A stepper drives a push rod in our cell counter, and needs a mount on the block that guides the rod. From the block's rear face, x runs backward; from the screw's axis, y runs up and z sideways, to the left as one looks backward.

The block has M3 threads at y -47, z ±7 and ends at y -65. The motor's face, at x 45, is 28 mm square, with a 22 x 2 mm pilot and M2.5 threads on a 23 mm square. A home sensor faces the block, its back at x 42, covering y -28.2 to -14.8 and z 0.5 to 16.5. Its M3 screws are at y -25.5 and -17.5, z 12.5.

Between motor and block runs a carriage, z ±5, down to y -23. Below, a circuit board lies at y -56.4, from x 10 backward. The housing leaves z ±32.

The rod's 15 N thrust pushes the motor backward. 800 a year.

Two parallel faces have to be joined, with a carriage running between them and a circuit board below. A Z does that in one strip: a flange on the block, a floor between carriage and board, and an upright plate for the motor. It is laser-cut from 3 mm 5052 aluminium, which takes the 3 mm inside bends.

The floor's top lies at y -32.5. That clears the carriage by 9.5 mm and puts the end of the bend 1.3 mm below the home sensor, which therefore sits flat. The strip is 36 mm wide because the sensor reaches 16.5 mm to one side.

A 22.3 mm hole centres the motor by its pilot, so its screw holes can be a loose 3 mm. The sensor's holes are tapped in the sheet. The lower one's edge is only 2.5 mm from the end of the bend, less than the sheet's thickness, and bending would pull a laser-cut hole out of round. It is therefore left out of the laser cutting, then drilled 2.5 mm and tapped after bending, from the motor's side, where the floor is out of the drill's way. The model below is the finished bracket, so this hole is deleted from the flat pattern taken from it.

The thrust acts 47 mm above the flange's screws. Across their two holes that gives 15 x 47 / 44 mm³ = 16 MPa, small for this alloy.

The model, in build123d:

```python
"""Motor bracket. The brief's origin is at x -34, y 27, z 0 here, and x runs the other way, forward."""

from build123d import *

POST_Z = 16
SHEET_T = 3
BEND_R = 3
CHASSIS_TOP = POST_Z + SHEET_T
AXIS_Z, BARREL_Y = 57, 27
FIXTURE_BACK = -34
FIXTURE_LOW = CHASSIS_TOP - AXIS_Z
BRACKET_SCREWS = [(-20, -7), (-20, 7)]
BRACKET_X, BRACKET_HALF, BRACKET_FLOOR, BRACKET_TOP = -76, 18, -7, 43
MOTOR_PITCH = 23
MOTOR_PILOT = 22
MOTOR_SCREWS = [(BARREL_Y + s * MOTOR_PITCH / 2, t * MOTOR_PITCH / 2) for s in (-1, 1) for t in (-1, 1)]
HOME_Y = 5.5
HOME_Z = 3.5
HOME_HOLES = [(9, s * 4) for s in (-1, 1)]
HOME_SCREWS = [(HOME_Y - z, HOME_Z + y) for y, z in HOME_HOLES]  # tapped M3; the lower one is not laser-cut, but drilled after bending
ALONG_X = Rot(0, 90, 0)


def strip(path, thickness, radius, width):
    """Sheet of that width along z, bent along a path in x and y."""
    with BuildPart() as body:
        with BuildSketch():
            with BuildLine():
                FilletPolyline(*path, radius=radius + thickness / 2)
            trace(line_width=thickness)
        extrude(amount=width / 2, both=True)
    return body.part


BRACKET_PATH = [(FIXTURE_BACK - SHEET_T / 2, FIXTURE_LOW + 1), (FIXTURE_BACK - SHEET_T / 2, BRACKET_FLOOR), (BRACKET_X - SHEET_T / 2, BRACKET_FLOOR), (BRACKET_X - SHEET_T / 2, BRACKET_TOP)]
BRACKET_HOLES = [(FIXTURE_BACK, BRACKET_SCREWS, 3.4), (BRACKET_X, MOTOR_SCREWS, 3), (BRACKET_X, [(BARREL_Y, 0)], MOTOR_PILOT + 0.3)]

with BuildPart() as bracket:
    add(strip(BRACKET_PATH, SHEET_T, BEND_R, 2 * BRACKET_HALF))
    for x, places, d in (*BRACKET_HOLES, (BRACKET_X, HOME_SCREWS, 3)):
        with Locations(*[Pos(x, y, z) * ALONG_X for y, z in places]):
            Hole(d / 2, SHEET_T)

result = bracket.part
```
